- Cross bar at each end of a site robot. It carries the rubber safety edge and two feeler switches that stop the machine.
- Datum: middle of the bar's top face, on its screw line; y forward.
- A bracket 268 wide lies on top, with M5 screws from above at x ±120.
- Safety edge: 552 long, 28 high, its back at y 18 and its centre 14 below the datum. M4 screws from behind at x −220, 0 and 220, 16 below.
- Feeler switches: flat sides at x ±277, leaning forward 31.5°. M4 through-screws at (y −4.3, 13.5 below) and (y −12.7, 27.1 below).
- Two 4 mm leads run beneath the bar and come up near x ±240.
- Load: 230 N backward anywhere on the edge, its ends included.
- Outdoors; 120 a year.

A push at the very end is the hard case. The bracket lies flat on the bar, so only its screws hold against a backward push. The edge ends 156 mm beyond them, so the bar bends with 230 x 156 = 36 N m. The top plate, 33 mm deep and 2 mm thick, takes that edge-on: 36,000 / (2 x 33² / 6) = 99 MPa, against about 160 for 5052. The front wall, folded down 28 mm to back the safety edge, adds to that, so 2 mm is enough.

The ends fold down as well and become the switches' mounting faces. They reach 36 mm below the top, because the leaning switch puts its lower screw 27 mm down.

Clinch nuts take the bracket's M5 screws, so the bar is unscrewed from above. The leads rise through 10 mm holes with grommets at x ±240, just inside the switches. Laser and press brake make it all from one sheet with no tooling. It is left bare, so wet cement must be washed off.

CAD program (CadQuery, mm):

```python
"""Bumper bar. The brief's datum, on the top face, is at (0, 347, 112) here; z is up."""

import math
import cadquery as cq

SHEET = 2
CLEAR = {3: 3.4, 4: 4.5, 5: 5.5, 6: 6.6, 8: 8.4}  # ISO 273 clearance holes
CLINCH_HOLE = {4: 5.4, 5: 6.4}
BUMPER_X, BUMPER_Y, BUMPER_Z, BUMPER_DEEP = 277, (332, 365), 112, 28
BUMPER_LINE = 347  # of its screws and grommets
BUMPER_SCREWS = [(x, BUMPER_LINE) for x in (-120, 120)]
BUMPER_HOLE_X = 240
BUMPER_HOLE = 10
BUMPER_GROMMETS = [(x, BUMPER_LINE) for x in (-BUMPER_HOLE_X, BUMPER_HOLE_X)]
EDGE_SCREWS = (-220, 0, 220)
EDGE_Z = 96
HOOP_LEAN = 31.5
HOOP_FOOT = (373, 148)
SWITCH_SCREWS = (-58, -74)


def on_feeler(reach):
    """y, z of a place along a feeler's leg."""
    return (HOOP_FOOT[0] + reach * math.sin(math.radians(HOOP_LEAN)), HOOP_FOOT[1] + reach * math.cos(math.radians(HOOP_LEAN)))


(back, front), x = BUMPER_Y, BUMPER_X - SHEET / 2
tab_low, tab_front = on_feeler(SWITCH_SCREWS[1])[1] - 9, front - 7
inside_x, inside_y, inside_z = BUMPER_X - SHEET, front - SHEET, BUMPER_Z - SHEET

# top and front edge
angle = (
    cq.Workplane("YZ")
    .polyline([
        (back, BUMPER_Z),
        (front, BUMPER_Z),
        (front, BUMPER_Z - BUMPER_DEEP),
        (inside_y, BUMPER_Z - BUMPER_DEEP),
        (inside_y, inside_z),
        (back, inside_z),
    ])
    .close()
    .extrude(BUMPER_X - 7, both=True)
    .edges(cq.selectors.NearestToPointSelector((0, inside_y, inside_z)))
    .fillet(SHEET)
    .edges("|X and >Y and >Z")
    .fillet(2 * SHEET)
)

# top and end tabs
channel = (
    cq.Workplane("XZ", origin=(0, tab_front, 0))
    .polyline([
        (-BUMPER_X, tab_low),
        (-BUMPER_X, BUMPER_Z),
        (BUMPER_X, BUMPER_Z),
        (BUMPER_X, tab_low),
        (inside_x, tab_low),
        (inside_x, inside_z),
        (-inside_x, inside_z),
        (-inside_x, tab_low),
    ])
    .close()
    .extrude(tab_front - back)
    .edges("|Y and >>Z[-2]")
    .fillet(SHEET)
    .edges("|Y and >Z")
    .fillet(2 * SHEET)
)

# the tabs are wider below the bend
tab_back = back - 6
tabs = (
    cq.Workplane("XY", origin=(0, (tab_back + tab_front) / 2, tab_low))
    .pushPoints([(-x, 0), (x, 0)])
    .rect(SHEET, tab_front - tab_back)
    .extrude(BUMPER_Z - 14 - tab_low)
)

bar = angle.union(channel).union(tabs)
bar = (
    bar.copyWorkplane(cq.Workplane("YZ", origin=(BUMPER_X, 0, 0)))
    .pushPoints([on_feeler(s) for s in SWITCH_SCREWS])
    .hole(CLEAR[4])
)
bar = (
    bar.copyWorkplane(cq.Workplane("XY", origin=(0, 0, BUMPER_Z)))
    .pushPoints(BUMPER_SCREWS)
    .hole(CLINCH_HOLE[5])
)
bar = (
    bar.copyWorkplane(cq.Workplane("XY", origin=(0, 0, BUMPER_Z)))
    .pushPoints(BUMPER_GROMMETS)
    .hole(BUMPER_HOLE)
)
bar = (
    bar.copyWorkplane(cq.Workplane("XZ", origin=(0, inside_y, 0)))
    .pushPoints([(u, EDGE_Z) for u in EDGE_SCREWS])
    .hole(CLEAR[4])
)

result = bar
```
